A vacuum gripper hangs 145 below the adapter on a robot's wrist. Bridge that gap; every gram counts against a 20 kg payload.

From the adapter's lower face, on the tool axis:
- adapter: 90 across, boss 36 x 4 long, four M6 threads on a 74 circle at 0°, and a locating pin at radius 37, 45°, with a collar 8 x 1.5 and a 6 mm head 5.5 long;
- gripper plate at 145: four M6 screws come up through it on an 80 circle at 45°, and two 6 mm pins locate it at radius 40, at 22.5° and 157.5°;
- nothing may stand below 145, as the plate lies flat there.

With the tool level, the 20 kg has its centre 190 from the adapter. 150 a year.

The load is small: 20 x 9.81 x 0.19 = 37 N m. A tube of 56 x 46 has a section modulus of 9,400 mm³, so it sees 4.0 MPa. Weight and access decide the rest.

I turn it from 6061 hollow bar and open its 32 bore to 46 from below, 135 deep. That saves about 0.6 kg against a solid core. A 32 bore right through would leave a wall of 12 that sees only 2.4 MPa, far more than the load needs, and the part would be about 0.3 kg heavier. The wall is now 5, and 5 of metal stays under the boss's recess.

The upper flange is 90 across and 8 thick, with a 36 recess for the adapter's boss. Its screws can only go in from below, so the lower flange has four 11 mm holes in line with them for heads and driver. The tube's 56 diameter leaves 3.5 beside that way.

The lower flange is 100 across, which leaves 10 outside the centres of the plate's screws. It is 12 thick, so those M6 screws get two diameters of thread. Pin holes are reamed in a jig, and a shallow recess takes the upper pin's collar, so that the faces meet.

CAD program (build123d, mm):

```python
"""Tool spacer. z = 0 is the face of the robot's flange, 11 above the adapter's lower face; the part hangs from z = -11 down to z = -156."""

import math
from functools import cache
from typing import NamedTuple
from build123d import *

CUT = Mode.SUBTRACT
ON_Z = Plane.XY
STANDING = (Align.CENTER, Align.CENTER, Align.MIN)
PITCH = {3: 0.5, 4: 0.7, 5: 0.8, 6: 1.0, 8: 1.25, 10: 1.5, 12: 1.75, 16: 2.0}
CLEAR = {3: 3.4, 4: 4.5, 5: 5.5, 6: 6.6, 8: 9, 10: 11, 12: 13.5, 16: 17.5}
COUNTERBORE = {3: 6.5, 4: 8.2, 5: 9.5, 6: 11, 8: 15, 10: 18, 12: 20, 16: 26}
CAP_HEAD = {3: (5.5, 3, 2.5), 4: (7, 4, 3), 5: (8.5, 5, 4), 6: (10, 6, 5), 8: (13, 8, 6), 10: (16, 10, 8), 12: (18, 12, 10), 16: (24, 16, 14)}  # diameter, height, key
BUTTON_HEAD = {3: (5.7, 1.65, 2), 4: (7.6, 2.2, 2.5), 5: (9.5, 2.75, 3)}
SUNK_HEAD = {4: (8.96, 2.5), 6: (13.44, 4), 8: (17.92, 5)}  # diameter, key


def polar(r, angle):
    return r * math.cos(math.radians(angle)), r * math.sin(math.radians(angle))


def circle_of(count, pcd, first=0.0, centre=(0, 0)):
    return [(centre[0] + u, centre[1] + v) for u, v in (polar(pcd / 2, first + 360 * k / count) for k in range(count))]


def through(on, point):
    """The plane on, moved to pass through point."""
    return Plane(Vector(point), on.x_dir, on.z_dir)


def disc(on, d, a, b, spots=((0, 0),), mode=Mode.ADD):
    with Locations(*[on.location * Pos(u, v, min(a, b)) for u, v in spots]):
        Cylinder(d / 2, abs(b - a), align=STANDING, mode=mode)


def outline(*points):
    """A sketch through (u, v) or (u, v, corner radius)."""
    turn = sum(p[0] * q[1] - q[0] * p[1] for p, q in zip(points, points[1:] + points[:1]))
    with BuildSketch() as sketch:
        Polygon(*[p[:2] for p in (points if turn > 0 else points[::-1])], align=None)
        for u, v, r in (p for p in points if len(p) == 3 and p[2]):
            fillet(sketch.vertices().sort_by_distance((u, v, 0))[0], r)
    return sketch.sketch


def turned(on, profile, mode=Mode.ADD):
    """A revolve of (diameter, station) or (diameter, station, corner radius) about the plane's normal."""
    side = Plane(on.origin, on.x_dir, -on.y_dir)
    revolve(side * outline(*[(p[0] / 2, *p[1:]) for p in profile]), Axis(on.origin, on.z_dir), mode=mode)


def chamfered(profile):
    """A lathe profile whose corners (diameter, station, chamfer) are broken."""
    out = []
    for before, p, after in zip(profile[-1:] + profile, profile, profile[1:] + profile[:1]):
        for q in (before, after) if len(p) == 3 else ():
            k = p[2] / math.hypot((q[0] - p[0]) / 2, q[1] - p[1])
            out.append((round(p[0] + k * (q[0] - p[0]), 3), round(p[1] + k * (q[1] - p[1]), 3)))
        out += [p] * (len(p) == 2)
    return out


class Screws(NamedTuple):
    """A set of screws along a plane's normal: the heads bear at seat, the thread begins at joint. frame is where the plane's piece lies in the cell."""

    size: int
    length: int
    on: Plane
    spots: list
    seat: float
    joint: float
    frame: Location = Location()
    kind: str = "ISO4762"

    @property
    def way(self):
        return math.copysign(1, self.joint - self.seat)

    @property
    def thread_end(self):
        return self.seat + self.way * math.ceil(self.length + 2 * PITCH[self.size])

    def plane(self, frame):
        """The set's plane, as a piece that lies at frame sees it."""
        return Plane((frame or self.frame).inverse() * self.frame * self.on.location)

    def clear(self, frame=None, sunk=0):
        disc(self.plane(frame), CLEAR[self.size], self.seat - self.way * 0.5, self.joint + self.way * 0.5, self.spots, CUT)
        if sunk:
            disc(self.plane(frame), COUNTERBORE[self.size], self.seat, self.seat - self.way * sunk, self.spots, CUT)

    def countersink(self, below=0):
        """Clearance holes whose cones take the heads, so far below the face."""
        d, face = SUNK_HEAD[self.size][0] + 2 * below, self.seat - self.way * below
        self.clear()
        for spot in self.spots:
            turned(through(self.on, self.on.from_local_coords(spot)), [(0, face), (d, face), (0, face + self.way * d / 2)], CUT)

    def tap(self, frame=None, wall=0):
        """Blind threads with their deeper core holes, or threads right through a wall."""
        disc(self.plane(frame), self.size, self.joint - self.way * 0.5, self.joint + self.way * (wall + 0.5) if wall else self.thread_end, self.spots, CUT)
        if not wall:
            disc(self.plane(frame), round(self.size - PITCH[self.size] + 0.001, 1), self.joint, self.thread_end + self.way * 2 * PITCH[self.size], self.spots, CUT)

    def threads(self, frame=None):
        on = self.plane(frame)
        return [{"male": False, "d": self.size, "pitch": PITCH[self.size], "from": on.from_local_coords((u, v, self.joint)), "to": on.from_local_coords((u, v, self.thread_end))} for u, v in self.spots]

    def copies(self):
        screw = make_screw(self.kind, self.size, self.length)
        return [self.frame * self.on.location * Location((u, v, self.seat), (90 + 90 * self.way, 0, 0)) * screw for u, v in self.spots]


PEDESTAL_TOP = 810
SEAT_DEPTH = 1
SHOULDER_OUT, SHOULDER_UP = 115, 420
UPPER_ARM = 830
ELBOW_UP, FOREARM = 100, 875
FLANGE_DOWN = 129
J1 = Pos(0, 0, PEDESTAL_TOP - SEAT_DEPTH)
J2 = J1 * Pos(0, -SHOULDER_OUT, SHOULDER_UP)
J3 = J2 * Pos(0, 0, UPPER_ARM)
J4 = J3 * Pos(0, 0, ELBOW_UP)
WRIST = J4 * Pos(0, -FOREARM, 0)
TOOL = WRIST * Pos(0, 0, -FLANGE_DOWN)
DOWEL = (6, 14)
ADAPTER_D, ADAPTER = 90, 11
SPACER, SPACER_D, SPACER_BORE, SPACER_PILOT, SPACER_FOOT, SPACER_RIMS = 156, 56, 32, 36, 100, (8, 12)
SPACER_ROOM = (46, 135)  # the bore is opened from below, to save weight: diameter, depth
SPACER_SCREWS = Screws(6, 16, ON_Z, circle_of(4, 74), -ADAPTER - SPACER_RIMS[0], -ADAPTER, TOOL)
SPACER_DOWEL, PLATE_DOWELS = polar(37, 45), [polar(40, angle) for angle in (22.5, 157.5)]  # the gripper goes on one way only
DIAMOND_RECESS = (8.5, 1.7)
GRIP_T = 7.94
GRIP_UNDER = -SPACER - GRIP_T
GRIP_SCREWS = Screws(6, 20, ON_Z, circle_of(4, 80, 45), GRIP_UNDER, -SPACER, TOOL, "ISO10642")  # countersunk, flush with the plate's underside


@cache
def make_screw(kind, size, length):
    with BuildPart() as part:
        if kind == "ISO4026":
            disc(ON_Z, size, -length, 0)
            top, key, deep = 0, size / 2, min(length / 2, size / 2)
        elif kind == "ISO10642":
            (d, key), top, deep = SUNK_HEAD[size], 0, 0.4 * size
            turned(ON_Z, [(0, -length), (size, -length), (size, (size - d) / 2), (d, 0), (0, 0)])
        else:
            d, top, key = (CAP_HEAD if kind == "ISO4762" else BUTTON_HEAD)[size]
            crown = [(d, top - size / 10), (d - size / 5, top)] if kind == "ISO4762" else [(d, top / 5), (0.8 * d, 0.72 * top), (0.56 * d, top)]
            turned(ON_Z, [(0, -length), (size, -length), (size, 0), (d, 0), *crown, (0, top)])
            deep = 0.55 * top
        with BuildSketch(Plane.XY.offset(top)):
            RegularPolygon(key / 2, 6, major_radius=False)
        extrude(amount=-deep, mode=CUT)
    return part.part


SPACER_PROFILE = chamfered([(SPACER_BORE, -ADAPTER - 5), (SPACER_PILOT, -ADAPTER - 5), (SPACER_PILOT, -ADAPTER, 0.5), (ADAPTER_D, -ADAPTER, 0.5), (ADAPTER_D, SPACER_SCREWS.seat), (SPACER_D, SPACER_SCREWS.seat), (SPACER_D, SPACER_RIMS[1] - SPACER), (SPACER_FOOT, SPACER_RIMS[1] - SPACER, 1), (SPACER_FOOT, -SPACER, 0.5), (SPACER_ROOM[0], -SPACER, 0.5), (SPACER_ROOM[0], SPACER_ROOM[1] - SPACER), (SPACER_BORE, SPACER_ROOM[1] - SPACER)])


def collar_recess(spot, face):
    """Its floor is the drill's cone, which leads the pin's head in."""
    d, floor = DIAMOND_RECESS[0], face - DIAMOND_RECESS[1]
    turned(through(ON_Z, (*spot, 0)), [(0, face), (d, face), (d, floor), (0, floor - 0.3 * d)], CUT)


with BuildPart() as part:
    turned(ON_Z, SPACER_PROFILE)
    SPACER_SCREWS.clear()
    GRIP_SCREWS.tap(wall=SPACER_RIMS[1])
    disc(ON_Z, DOWEL[0], SPACER_SCREWS.seat, -ADAPTER, [SPACER_DOWEL], CUT)
    collar_recess(SPACER_DOWEL, -ADAPTER)
    disc(ON_Z, DOWEL[0], -SPACER, SPACER_RIMS[1] - SPACER, PLATE_DOWELS, CUT)
    disc(ON_Z, COUNTERBORE[SPACER_SCREWS.size], -SPACER, SPACER_RIMS[1] - SPACER, SPACER_SCREWS.spots, CUT)  # the way in for the upper screws and their driver

result = part.part
```
